Slurry that gets under the rotating table of a wafer grinder must not reach the spindle's upper bearing, and this stationary cap closes the housing there and holds a shaft seal of 120 × 140 × 7.5 mm. Heights count from the housing's top face, which is 150 mm across with a 110 mm bore and four M5 threads on a 128 mm circle: the bearing's outer ring lies 4 mm down and must not be pressed, since a ground spacer sets the preload; the shaft is 80 mm thick up to 20 mm, then widens to a 120 mm flange whose rim is cylindrical up to 32 mm, and the table starts at 36 mm. The shaft turns at up to 300 rpm, the seal has to be changed with the table off but the shaft in place, and we build 40 spindles a year.

The seal can only be changed from above if it runs on the 120 mm flange and not on the shaft below it. The cap is therefore a cup, 30 mm high, open at the top. The seal sits in its 140 mm mouth between 22.5 and 30 mm, on the cylindrical part of the rim, against a ledge 0.8 mm wide. The wall round it is 5 mm thick, and 6 mm remain to the table.

Below, a 109.94 mm spigot centres the cap in the housing. It is 3.8 mm long, so it stops 0.2 mm short of the bearing ring, and the screws clamp the cap to the housing without touching the preload. The 81 mm bore clears the shaft by 0.5 mm all round. The shaft seal closes only the turning gap, and through a bare metal joint between cap and housing, slurry that runs down the cap's outside would creep past the spigot to the bearing. The face therefore gets a thin film of flange sealant all round, outside the screws, before the cap is screwed down. The screws still draw metal to metal, so the 0.2 mm stays. A change of the shaft seal leaves the film alone; if the cap itself comes off, both faces are cleaned and the film is renewed.

The floor is 14 mm thick and sinks the four M5 heads fully, and it lies 6 mm under the turning flange. The cap is all round, so it is turned from hollow bar and drilled; stainless 304, passivated, stands the slurry.

The model, in FreeCAD:

```python
"""Seal cap."""

import math

import FreeCAD as App
import Part
from FreeCAD import Vector

HUB_SPIGOT = 60
WORK_BEARING = (70, 110, 20, 11.5, 20)
RING_PLAY = 0.2
SEAT_FIT = 0.015
PAIR_SEAT = 0.004
SPIGOT_FIT = 0.02
WORK_SHAFT = [(40, 14.5, 3), (40 + SEAT_FIT, 29.5, 2), (60, 75, 2), (70, 19, 4), (70 + PAIR_SEAT, 23, 0), (69.5, 136, 0),
              (70 + PAIR_SEAT, 22, 2), (80, 24, 2), (120, 16, 0), (HUB_SPIGOT - SPIGOT_FIT, 6, 2)]  # with the width of each undercut
WORK_D = 150
WORK_LIP = 4
SEAL_CAP_H = 14
SEAL_CUP = 16
SEAL_CIRCLE = 128
LIP_SEAL = (120, 140, 7.5)
CLEAR = {3: 3.4, 4: 4.5, 5: 5.5, 6: 6.6, 8: 9, 10: 11, 12: 13.5, 16: 17.5}  # ISO 273
COUNTERBORE = {3: 6.5, 4: 8, 5: 10, 6: 11, 8: 15, 10: 18, 12: 20, 16: 26}  # DIN 974
PZ = Vector(0, 0, 1)


def polar(radius, angle, z=0):
    return Vector(radius * math.cos(math.radians(angle)), radius * math.sin(math.radians(angle)), z)


def bolt_circle(diameter, count, z=0, start=0):
    return [polar(diameter / 2, start + 360 * k / count, z) for k in range(count)]


def drilled(shape, points, way, diameter, depth):
    """Holes into the face that looks toward way."""
    return shape.cut([Part.makeCylinder(diameter / 2, depth, point, way * -1) for point in points])


def counterbored(shape, points, way, thread, depth):
    shape = drilled(shape, points, way, CLEAR[thread], depth)
    return drilled(shape, points, way, COUNTERBORE[thread], thread + 1)


def profile(points):
    corners = [Vector(x, 0, z) for x, z in points]
    return Part.Face(Part.makePolygon(corners + corners[:1]))


def stepped(steps, start=0, lead=0):
    """Half section of a stepped round; lead chamfers both ends, and flares them if it is negative."""
    points, z = [], start
    for diameter, length in steps:
        points += [(diameter / 2, z), (diameter / 2, z + length)]
        z += length
    if lead:
        low, high = points[0][0], points[-1][0]
        points = [(low - lead, start), (low, start + abs(lead)), *points[1:-1], (high, z - abs(lead)), (high - lead, z)]
    return profile([(0, start), *points, (0, z)])


spigot = WORK_LIP - RING_PLAY  # the face round it, at z = 0, is put on the housing with flange sealant
cap = stepped([(WORK_BEARING[1] - 0.06, spigot), (WORK_D, SEAL_CAP_H + SEAL_CUP)], -spigot, lead=1).revolve(Vector(0, 0, 0), PZ, 360)
bore = stepped([(WORK_SHAFT[7][0] + 1, spigot + SEAL_CAP_H), (LIP_SEAL[1] - 1.6, SEAL_CUP - LIP_SEAL[2]), LIP_SEAL[1:]], -spigot, lead=-0.5).revolve(Vector(0, 0, 0), PZ, 360)
cap = cap.cut(bore)
cap = counterbored(cap, bolt_circle(SEAL_CIRCLE, 4, SEAL_CAP_H, 45), PZ, 5, SEAL_CAP_H)

result = cap
Part.show(result)
```
